- This ring holds a high-voltage connector's shield tube in an earthed metal sleeve, insulates it for 1000 V and seals the vacuum.
- Sleeve: 15.5 mm bore, 2.7 deep, ending on a flat web with a 10.8 hole; corner radius 0.3. The web's face is the datum, and the air side lies away from it.
- Tube: 9.65 outside, running right through.
- A plug's nut comes within 7.7 of the datum.
- Both metals grow nearly as alumina does. Both joints must be gas-tight at 1e-10 mbar.
- Surface path from tube to sleeve: at least 5 in air and 2 in vacuum.
- 450 N pulls the tube toward the air.
- Baked to 450 °C, 100 times. 200 rings a year.

Insulation, a vacuum seal and 450 °C together call for alumina, brazed on metallised faces. The ring is pressed, fired, then ground to 15.38 outside and 9.77 in the bore. That leaves 0.12 on each diameter for the coats and the filler.

It is 6.7 long: 2.7 in the socket and 4 standing free, 1 short of the nut. At the air end the bore opens to 11.7 for a depth of 1, then slopes in. This pocket takes the filler ring and lengthens the path. Even with the slope covered by filler, over 6 remains.

The other end is dished at 120 degrees out to 13.8. That gives 2.3 of path in vacuum, traps no gas and leaves a narrow land against the web. The 0.3 edge clears the socket's corner.

About 3.6 of plain bore is brazed to the tube, so the pull makes 450/108 = 4.2 MPa in shear. No face is undercut, so a simple press tool will do.

CAD program (CadQuery, mm):

```python
"""Outer insulator. z = 0 is the air end. stock: left on the faces that are ground."""

from math import radians, tan
import cadquery as cq

CERAMIC_PLAY = 0.12  # at the outer insulator, where metallising and nickel take 0.05 of it
SHELL_D = 9.65
SLEEVE_BORE = 15.5
CUP_DEPTH = 4.8
SLEEVE_L, SLEEVE_AT, WEB_T = 8, 15, 0.5
SOCKET_DEPTH = SLEEVE_L - CUP_DEPTH - WEB_T
RING_AT, RING_EDGE = 11, 0.3
RING_D, RING_BORE = SLEEVE_BORE - CERAMIC_PLAY, SHELL_D + CERAMIC_PLAY
RING_L = SLEEVE_AT + SOCKET_DEPTH - RING_AT
RELIEF_D, RELIEF_DEPTH = 11.7, 1  # takes the filler ring and lengthens the surface path
DISH_D, DISH_ANGLE = 13.8, 120  # the vacuum end meets the web on a narrow brazed land only, and traps no gas

stock = 0

outside, bore, length = RING_D + 2 * stock, RING_BORE - 2 * stock, RING_L + stock
cone = (RELIEF_D - bore) / 2
relief = cq.Workplane("XY").circle(RELIEF_D / 2).extrude(RELIEF_DEPTH + cone).faces(">Z").edges().chamfer(cone)
ring = (
    cq.Workplane("XY")
    .circle(outside / 2)
    .extrude(length)
    .faces("<Z")
    .edges()
    .chamfer(RING_EDGE + stock)
    .faces(">Z")
    .edges()
    .chamfer(RING_EDGE + 2 * stock)
    .faces(">Z")
    .workplane(origin=(0, 0, length))
    .cskHole(bore, DISH_D + 2 * stock * tan(radians(DISH_ANGLE / 2)), DISH_ANGLE)
    .cut(relief)
)

result = ring
```
